Please design the base of a plug-in fan tray. It slides on the floor of a bay 41.8 mm wide and 41.6 mm high. Measure x from the centre plane, y inward from the fan's outlet face, z from the bay floor.

- Fan: 40 mm square, 56 long, axis at z 20.7.
- Grille: flanges 39.9 wide over their outer faces, fixed each side at y -8.7, z 5.2 and 36.2.
- Latch noses: 3 high at z 17.3, moving through both sides between y -11.2 and -6.3.
- Fan bracket: 0.5 thick, top at z 41.4, M2.5 screws from above at x ±16, y -8.7. It is lowered in with the fan; the heads of the fan screws, 6.6 wide at x ±16, z 36.7, reach y -1.7.
- Shoe: blocks at x 13.6 to 19.8 each side, y 57.4 to 63.3; pegs of 3.5 leave them toward the fan at x ±16, z 4.7.
- Board: underside at z 8, M2.5 screws at x ±9.3, y 68.
- Key bracket: on the floor, fixed at x ±3.5, y 68.

Loads: 50 N along y at the grille, 12 N toward the fan at the board. 100,000 a year.

The fan leaves 0.7 mm beneath it, so the sheet is 0.7 mm. Galvanised steel from a progressive die gives the whole base in one piece, with bends of 0.7 mm inside radius.

The fan body is stiff, so side walls are needed only where the grille and bracket attach. They run from y -12.7 to -1.2 and turn in at the top as lugs. Above z 33 walls and lugs end at y -2 already, so that the heads of the fan screws pass them with 0.3 mm to spare. Windows 4 mm high let the latch noses through. Rivet holes are countersunk, because only 0.2 mm remains beside each wall in the bay.

From y 46 the floor narrows to a tail 31 mm wide. Behind the fan, folded cradles on both sides hold the shoe's blocks with 0.3 mm in front and 0.4 behind, and their front walls are notched for the pegs.

Sheet this thin would hold about one and a half M2.5 threads. The lugs and tail therefore have 4.2 mm holes for clinched nuts and standoffs.

CAD program (FreeCAD, mm):

```python
"""Carrier."""

import FreeCAD as App
import Part
from FreeCAD import Vector

FAN = 40
OUTLET_L, INLET_L = 26, 30
FAN_L = OUTLET_L + INLET_L
T, BEND_R, RELIEF = 0.7, 0.7, 0.8
BEND = BEND_R + T
HALF, TOP, AXIS_Z = FAN / 2 + T, FAN + 2 * T, FAN / 2 + T
FLOOR_END, TAIL_X, TAIL_END = 46, 15.5, 74  # the end of the tail
WALL_FRONT, WALL_REAR, LUG_REAR, STEP_Z, LUG_X = -12.7, -1.2, -2, 33, 12.2
CRADLE_FRONT, CRADLE_REAR, CRADLE_H = FAN_L + 0.4, 64.4, 8.2
NECK = (CRADLE_FRONT + BEND + T / 2, CRADLE_REAR - BEND - T / 2)
PEG_CLEAR_X = 18
PEG_CLEAR_Z = 2.9
WINDOW_Y, WINDOW_Z = (-11.5, -5.8), (15.3, 19.3)
CUTOUT_Y, CUTOUT_Z = -10.3, (23.5, 30.6)
FIXING_Y, SCREW_X, RIVET_Z = -8.7, 16, (AXIS_Z - 15.5, AXIS_Z + 15.5)
NUT_SHANK = 4.2
STANDOFF_D = 4.2
RIVET_HOLE = 2.1
RIVET_HEAD = 3.1
BOARD_SCREW_X, BOARD_SCREW_Y, KEY_RIVET_X = 9.3, 68, 3.5
BRACKET_T = 0.5
LUG_TOP = TOP - BRACKET_T


def block(xs, ys, zs):
    """A box between two values of x, two of y and two of z."""
    return Part.makeBox(
        xs[1] - xs[0], ys[1] - ys[0], zs[1] - zs[0], Vector(xs[0], ys[0], zs[0])
    )


def fillet(shape, radius, *middles):
    """Round the edges that have their middles at these points."""
    edges = [
        e for e in shape.Edges
        if any((e.CenterOfMass - Vector(*m)).Length < 0.001 for m in middles)
    ]
    return shape.makeFillet(radius, edges)


def rivet_hole(point, direction):
    """The cutter for a countersunk rivet hole, from the side of the head."""
    hole = Part.makeCylinder(RIVET_HOLE / 2, T, point, direction)
    head = Part.makeCone(RIVET_HEAD / 2, 0, RIVET_HEAD / 2, point, direction)
    return hole.fuse(head)


wing_x = TAIL_X + RELIEF

outline = Part.makePolygon([Vector(x, y, 0) for x, y in [
    (0, WALL_FRONT), (HALF - BEND - T / 2, WALL_FRONT),
    (HALF - BEND - T / 2, WALL_REAR + RELIEF), (HALF, WALL_REAR + RELIEF),
    (HALF, FLOOR_END), (TAIL_X, FLOOR_END), (TAIL_X, TAIL_END), (0, TAIL_END),
    (0, WALL_FRONT),
]])
floor = Part.Face(outline).extrude(Vector(0, 0, T))
floor = fillet(
    floor, 0.4,
    (HALF, WALL_REAR + RELIEF, T / 2), (HALF, FLOOR_END, T / 2), (TAIL_X, FLOOR_END, T / 2),
)
floor = fillet(floor, 2, (TAIL_X, TAIL_END, T / 2))
neck = block((TAIL_X, wing_x), NECK, (0, T))

# side wall, with a lug under the fan bracket
mid_y = (WALL_FRONT + WALL_REAR) / 2
wall = block((LUG_X, HALF), (WALL_FRONT, WALL_REAR), (0, LUG_TOP))
wall = fillet(wall, BEND, (HALF, mid_y, 0), (HALF, mid_y, LUG_TOP))
inside = block((LUG_X, HALF - T), (WALL_FRONT, WALL_REAR), (T, LUG_TOP - T))
inside = fillet(inside, BEND_R, (HALF - T, mid_y, T), (HALF - T, mid_y, LUG_TOP - T))
wall = wall.cut(inside)
wall = wall.cut(block((0, HALF), (LUG_REAR, WALL_REAR), (STEP_Z, TOP)))
wall = wall.cut(block((0, HALF), WINDOW_Y, WINDOW_Z))
wall = wall.cut(block((0, HALF), (WALL_FRONT, CUTOUT_Y), CUTOUT_Z))

# cradle for the shoe
mid_x = (wing_x + HALF) / 2
cradle = block((wing_x, HALF), (CRADLE_FRONT, CRADLE_REAR), (0, CRADLE_H))
cradle = fillet(cradle, BEND, (mid_x, CRADLE_FRONT, 0), (mid_x, CRADLE_REAR, 0))
cradle = fillet(cradle, 1, (HALF, (CRADLE_FRONT + CRADLE_REAR) / 2, CRADLE_H))
inside = block((wing_x, HALF), (CRADLE_FRONT + T, CRADLE_REAR - T), (T, CRADLE_H))
inside = fillet(inside, BEND_R, (mid_x, CRADLE_FRONT + T, T), (mid_x, CRADLE_REAR - T, T))
cradle = cradle.cut(inside)
cradle = cradle.cut(
    block((wing_x, PEG_CLEAR_X), (CRADLE_FRONT, CRADLE_FRONT + T), (PEG_CLEAR_Z, CRADLE_H))
)

carrier = floor.multiFuse([neck, wall, cradle])
for z in RIVET_Z:
    carrier = carrier.cut(rivet_hole(Vector(HALF, FIXING_Y, z), Vector(-1, 0, 0)))
carrier = carrier.cut(
    Part.makeCylinder(NUT_SHANK / 2, T, Vector(SCREW_X, FIXING_Y, LUG_TOP - T))
)
carrier = carrier.cut(
    Part.makeCylinder(STANDOFF_D / 2, T, Vector(BOARD_SCREW_X, BOARD_SCREW_Y, 0))
)
carrier = carrier.cut(rivet_hole(Vector(KEY_RIVET_X, BOARD_SCREW_Y, 0), Vector(0, 0, 1)))

result = carrier.fuse(carrier.mirror(Vector(0, 0, 0), Vector(1, 0, 0))).removeSplitter()
Part.show(result)
```
